On top of a wafer polishing head, screw heads lie in open bores where slurry would dry. They need a removable cover.

Heights are from the top of the clamp ring that carries the cover.
- Clamp ring: 220 mm outside, with twelve screw bores on a 194 mm circle. A collar on it, 156 to 172 mm in diameter, stands 4 mm high.
- Base: its top is at -16 mm, 265 mm across, with twelve 10 mm screw bores on a 236 mm circle.
- Two stop blocks, opposite each other, stand up through the cover to +14 mm. They reach out to 86.3 mm radius and span 30°.
- Each block has an M4 thread, 6 mm deep from height 0, at 95.5 mm radius on its middle line.
- Vinyl tape, 38 mm wide, is wound over the outer edge and onto the top.
- No load but its own weight, at up to 120 rpm. The head weighs 8.5 kg of the 10 kg allowed.
- Slurry of pH 3 to 11, rinse water, 60 °C.
- Comes off every 2,000 wafers. 400 a year.

With no load to carry, the cover can be plastic. PVC stands the slurry and 60 °C, needs no coating and is cheap. About 0.3 litres of it weigh 0.43 kg; aluminium would weigh nearly twice as much.

It is turned as one ring, 252 mm across, and then milled. A 6 mm top lies on the clamp ring and closes its screw bores. A thick skirt, from 220.6 to 252 mm in diameter, hangs over the base's screw bores and ends 0.3 mm above the base, so the cover doesn't rest on the base. Inside, a thin lip reaches over the collar to 162 mm diameter.

Two notches of 32° let the stop blocks through, with 1.7 mm of room outside them. Two M4 screws hold the cover. Their heads sit in counterbores 4.2 mm deep, 0.2 mm below the surface, so they don't stand up in the spray.

The outer shoulder has a 15 mm radius, over which the tape can be laid without a sharp fold.

The model, in OpenSCAD:

```openscad
// Cover.

$fn = 96;

CLEAR_4 = 4.5;
CLAMP_T = 16;
COVER_T = 6;
CLAMP_R = 110;
HOOD_R = 86;
HOOD_H = 4;
HEAD_BORE = 8.3;
NOSE_R = 71;
COVER_R = 126;
COVER_BORE_R = 81;
SHOULDER_R = 15;
COVER_NOTCH_R = 88;
COVER_NOTCH_ARC = 32;
COVER_SCREW_R = 95.5;
COVER_PLAY = 0.3;
COVER_SEAT = 1.8;
SKIRT_H = CLAMP_T - COVER_PLAY;
COVER_SCREWS = [[0, COVER_SCREW_R], [0, -COVER_SCREW_R]];

TURN_FN = 180;  // facets of the large radii
eps = 0.01;

function polar(r, angle) = [r * cos(angle), r * sin(angle)];

function unit(v) = v / norm(v);

// The arc of radius r in the square corner p, between its neighbours a and b.
function corner_arc(a, p, b, r) =
    let (u = unit(a - p), v = unit(b - p), n = ceil(4 * sqrt(r)))
    [for (k = [0 : n])
        let (t = 90 * k / n)
        p + r * (u + v) - r * (v * cos(t) + u * sin(t))];

// A closed line through (r, z) corners; the third number is that corner's radius.
function bent_line(corners) =
    let (n = len(corners), pts = [for (c = corners) [c[0], c[1]]])
    [for (i = [0 : n - 1])
        each corners[i][2] > 0
            ? corner_arc(pts[(i + n - 1) % n], pts[i], pts[(i + 1) % n], corners[i][2])
            : [pts[i]]];

module turned(corners) {
    rotate_extrude($fn = TURN_FN)
        polygon(bent_line(corners));
}

// Holes from height z upward.
module holes(points, d, z, depth) {
    for (p = points)
        translate([p[0], p[1], z])
            cylinder(d = d, h = depth);
}

module sector(r, arc) {
    intersection() {
        circle(r, $fn = TURN_FN);
        polygon([[0, 0], polar(2 * r, 90 - arc / 2), polar(2 * r, 90 + arc / 2)]);
    }
}

module cover_notch() {
    offset(r = 1.6) offset(delta = -1.6)
        difference() {
            sector(COVER_NOTCH_R, COVER_NOTCH_ARC);
            circle(NOSE_R, $fn = TURN_FN);
        }
}

COVER = [
    [CLAMP_R + COVER_PLAY, -SKIRT_H, 1],
    [COVER_R, -SKIRT_H, 0],
    [COVER_R, COVER_T, SHOULDER_R],
    [COVER_BORE_R, COVER_T, 0.5],
    [COVER_BORE_R, HOOD_H + COVER_PLAY, 0],
    [HOOD_R + COVER_PLAY, HOOD_H + COVER_PLAY, 0.5],
    [HOOD_R + COVER_PLAY, 0, 0.5],
    [CLAMP_R + COVER_PLAY, 0, 0.5]
];

module cover() {
    difference() {
        turned(COVER);
        for (side = [0, 180])
            rotate([0, 0, side])
                translate([0, 0, -eps])
                    linear_extrude(COVER_T + 2 * eps)
                        cover_notch();
        holes(COVER_SCREWS, CLEAR_4, -eps, COVER_T + 2 * eps);
        holes(COVER_SCREWS, HEAD_BORE, COVER_SEAT, COVER_T);
    }
}

cover();
```
